When a motorised knee joint reaches either end of its swing, a flat-faced aluminium block strikes this part, which must soften the blow before metal meets metal 2 mm later. It sits in a pocket in 8 mm of aluminium, centred about 34.7 mm from the knee axis, with 6.2 mm of width and up to 14 mm of depth behind the contact face; the pocket's rear can be cut to suit. The motor's housing closes the pocket on one face of this aluminium, and the lower leg's aluminium arm swings past the other face at 0.5 mm. The joint may lean on it with 6 N m for long periods and strike with 18 N m, outdoors from -10 to 40 °C. Four go into each product, 8,000 a year.

At 34.7 mm from the axis, 6 N m presses with 173 N. A contact face of 5.4 × 7.8 mm turns that into 4.1 MPa, which suits a hard polyurethane of 95 Shore A. The 18 N m blow would give about 12 MPa, so the metal behind has to take over.

The pad is 10 mm long, so the 2 mm of travel squeezes it by a fifth at most. It must have somewhere to bulge. At that squeeze its section grows from 5.4 × 7.8 = 42.1 mm² to 52.7 mm². Left free, it would become about 6.0 mm wide and 8.7 mm high, but housing and arm leave only 8.5 mm of height. It therefore widens to about 6.2 mm and just fills the pocket, so it must not be made any wider or higher.

A dovetail on the rear, 2.2 mm at the neck, 3.2 mm at its end and 2.5 mm long, stops the pad from being dragged out as the block leaves. Adhesive holds it in height.

The part is moulded in TPU and parted across its middle, with 1° of draft to each side. Top and bottom are therefore alike, and it fits either way up.

The part in build123d (millimetres):

```python
"""Stop pad."""

import math
from build123d import *

DRAFT = math.tan(math.radians(1))
STOP_R = 35.5
STOP_BLOCK = (7, 14, 8)
STOP_MITRE = 20
STOP_PAD_R = 34.7
STOP_PAD = (5.4, 10, 7.8)
STOP_TAIL = (2.2, 3.2, 2.5)


def inset(corners, by):
    """The outline with its sides moved inward, all alike or each by its own amount."""
    by = by if isinstance(by, (tuple, list)) else [by] * len(corners)
    out = []
    for k, (x, y, r) in enumerate(corners):
        a, b = (Vector(x, y) - Vector(corners[k - 1][:2])).normalized(), (Vector(corners[(k + 1) % len(corners)][:2]) - Vector(x, y)).normalized()
        turn = a.cross(b).Z
        p = Vector(x, y) + (b * by[k - 1] - a * by[k]) / turn
        out.append((p.X, p.Y, max(r - math.copysign(min(by[k - 1], by[k]), turn), 0.5)))
    return out


def rim(corners, z=0):
    """The outline as a wire at height z."""
    arcs = []
    for k, (x, y, r) in enumerate(corners):
        p = Vector(x, y, z)
        a, b = (Vector(*corners[k - 1][:2], z) - p).normalized(), (Vector(*corners[(k + 1) % len(corners)][:2], z) - p).normalized()
        half = math.acos(a.dot(b)) / 2
        arcs.append((p + a * (r / math.tan(half)), p + (a + b).normalized() * (r / math.sin(half) - r), p + b * (r / math.tan(half))))
    return Wire([e for k, arc in enumerate(arcs) for e in (Edge.make_line(arcs[k - 1][2], arc[0]), Edge.make_three_point_arc(*arc))])


def drafted(corners, *levels):
    """A solid through the outline at levels (z, inset)."""
    return Solid.make_loft([rim(inset(corners, by), z) for z, by in levels], ruled=True)


def point_of(place, *point):
    return (place * Pos(*point)).position


STOP_FACE = point_of(Rot(0, 0, -STOP_MITRE), STOP_R, STOP_BLOCK[1] / 2).Y


def buffer_plan(inner=0.0, outer=0.0, front=0.0):
    """A buffer with its dovetail; with room at its sides, its pocket."""
    x0, x1, y0, y1 = STOP_PAD_R - STOP_PAD[0] / 2 - inner, STOP_PAD_R + STOP_PAD[0] / 2 + outer, STOP_FACE - front, STOP_FACE + STOP_PAD[1]
    neck, end, length = STOP_TAIL
    tail = [(STOP_PAD_R + s * w / 2, y, 0.5) for s, w, y in ((1, neck, y1), (1, end, y1 + length), (-1, end, y1 + length), (-1, neck, y1))]
    return [(x0, y0, 0.5), (x1, y0, 0.5), (x1, y1, 0.5), *tail, (x0, y1, 0.5)]


with BuildPart() as buffer:
    add(drafted(buffer_plan(), (-STOP_PAD[2] / 2, STOP_PAD[2] / 2 * DRAFT), (0, 0), (STOP_PAD[2] / 2, STOP_PAD[2] / 2 * DRAFT)))

result = buffer.part
```
